Keep dirt out of the ball tracks of a linear guide: that is this part's job, at the end of a runner that slides at 250 mm/s inside a steel channel. Datum: the drive screw's axis, z positive toward the channel's floor.
- Channel: 45 mm wide inside, floor at z 11.5.
- Tracks for 4 mm balls, centred at y ±22.25, z 3.5; behind each is a groove 1.6 mm wide with its floor at y ±25.5.
- A ball nut 23 mm in diameter passes through on the axis.
- The part is held between a plastic cap and a 1 mm steel plate by two M2.5 screws at y ±18, z 8.3.
- Wires of 0.5 mm pass through at y ±21.5, z 3.5.
- The load table's underside is at z −16.
- Mineral grease, dust, light chips.
- 1,200 a year.

The part is flat and has to seal only along the tracks, so I cut it by laser from 1 mm NBR sheet, which stands grease. No mould is needed.

On each side a round tongue of 2.1 mm radius fills the track. The ball's radius is 2, so the rubber presses 0.1 mm on the lines where the balls run: enough to wipe, with little drag. A small rib, 1.8 mm wide, goes on into the 1.6 mm groove to its floor.

Elsewhere it stays clear. The body ends at z 10.8, 0.7 mm off the channel's floor, and the bore of 24.6 mm leaves 0.8 mm round the nut. That bore would break through the edge toward the floor in two thin points, so I open it there to 15 mm.

The screw holes are 2.9 mm. That gives 0.2 mm of play each way on the screws, twice the rubber's press, so a wiper clamped off centre can stand 0.1 mm clear of a track on one side and not wipe there. The screws must therefore be tightened with the wiper in a short piece of the channel, where its tongues centre it. The wire holes are 1.5 mm, wide enough to find the wire's ends at assembly.

The model, in FreeCAD:

```python
"""Wiper, drawn flat round the screw's axis: X here is the brief's y, and Y is its z. Z runs through the sheet, from the cap to the steel plate."""

import math

import FreeCAD as App
import Part
from FreeCAD import Vector

CLEAR = {2.5: 2.9, 3: 3.4, 4: 4.5}
BALL_D, BALL_Y, BALL_Z = 4, 22.25, 3.5  # each unit is measured and filled with the gauge of ball that gives 2 to 4 um of preload
FRAME_ROOT = (1.6, 25.5)
RUNNER_W = 44
KEEL_Z = 11
SHOULDER_Z = -2.5
CAP_SCREWS = [(s * 18, 8.3) for s in (-1, 1)]
CAP_BORE = 24.6
CAP_OUTER = 29
CAP_MOUTH = 15
CAP_INSET = 0.2
HOOK_Y = 21.5
HOOK_HOLE = {"wiper": 1.5, "plate": 1}
WIPER_T = 1
WIPER_PRESS = 0.1


def holes(shape, spots, d, depth):
    for x, y in spots:
        shape = shape.cut(Part.makeCylinder(d / 2, depth, Vector(x, y, 0)))
    return shape


def outline(pieces):
    """Face inside a closed run of lines (two points) and arcs (three points)."""
    edges = []
    for piece in pieces:
        points = [Vector(x, y, 0) for x, y in piece]
        curve = Part.Arc(*points) if len(points) == 3 else Part.LineSegment(*points)
        edges.append(curve.toShape())
    return Part.Face(Part.Wire(edges))


def cap_face(gap, crest):
    """Horseshoe round the screw, with a tongue that stands gap off each raceway of the frame, and a rib up to crest in its root groove."""
    side, r, rib = RUNNER_W / 2 - CAP_INSET, BALL_D / 2 - gap, FRAME_ROOT[0] / 2 - gap
    low, high = SHOULDER_Z + CAP_INSET, KEEL_Z - CAP_INSET
    outer, bore, mouth = CAP_OUTER / 2, CAP_BORE / 2, CAP_MOUTH / 2

    outer_x = math.sqrt(outer**2 - low**2)  # where the round meets the shoulder
    bore_y = math.sqrt(bore**2 - mouth**2)  # where the bore meets the mouth
    rib_x = BALL_Y + math.sqrt(r**2 - rib**2)  # where the rib leaves the tongue
    mid = (math.pi / 2 + math.asin(rib / r)) / 2
    mid_x, mid_y = BALL_Y + r * math.cos(mid), r * math.sin(mid)

    right = [
        [(outer_x, low), (side, low)],
        [(side, low), (side, BALL_Z - r)],
        [(side, BALL_Z - r), (BALL_Y, BALL_Z - r)],
        [(BALL_Y, BALL_Z - r), (mid_x, BALL_Z - mid_y), (rib_x, BALL_Z - rib)],
        [(rib_x, BALL_Z - rib), (crest, BALL_Z - rib)],
        [(crest, BALL_Z - rib), (crest, BALL_Z + rib)],
        [(crest, BALL_Z + rib), (rib_x, BALL_Z + rib)],
        [(rib_x, BALL_Z + rib), (mid_x, BALL_Z + mid_y), (BALL_Y, BALL_Z + r)],
        [(BALL_Y, BALL_Z + r), (side, BALL_Z + r)],
        [(side, BALL_Z + r), (side, high)],
        [(side, high), (mouth, high)],
        [(mouth, high), (mouth, bore_y)],
    ]
    left = [[(-x, y) for x, y in piece[::-1]] for piece in right[::-1]]
    round_arc = [(-outer_x, low), (0, -outer), (outer_x, low)]
    bore_arc = [(mouth, bore_y), (0, -bore), (-mouth, bore_y)]
    return outline([round_arc] + right + [bore_arc] + left)


HOOKS = [(s * HOOK_Y, BALL_Z) for s in (-1, 1)]

wiper = cap_face(-WIPER_PRESS, FRAME_ROOT[1]).extrude(Vector(0, 0, WIPER_T))
wiper = holes(wiper, CAP_SCREWS, CLEAR[2.5], WIPER_T)
wiper = holes(wiper, HOOKS, HOOK_HOLE["wiper"], WIPER_T)

result = wiper
Part.show(result)
```
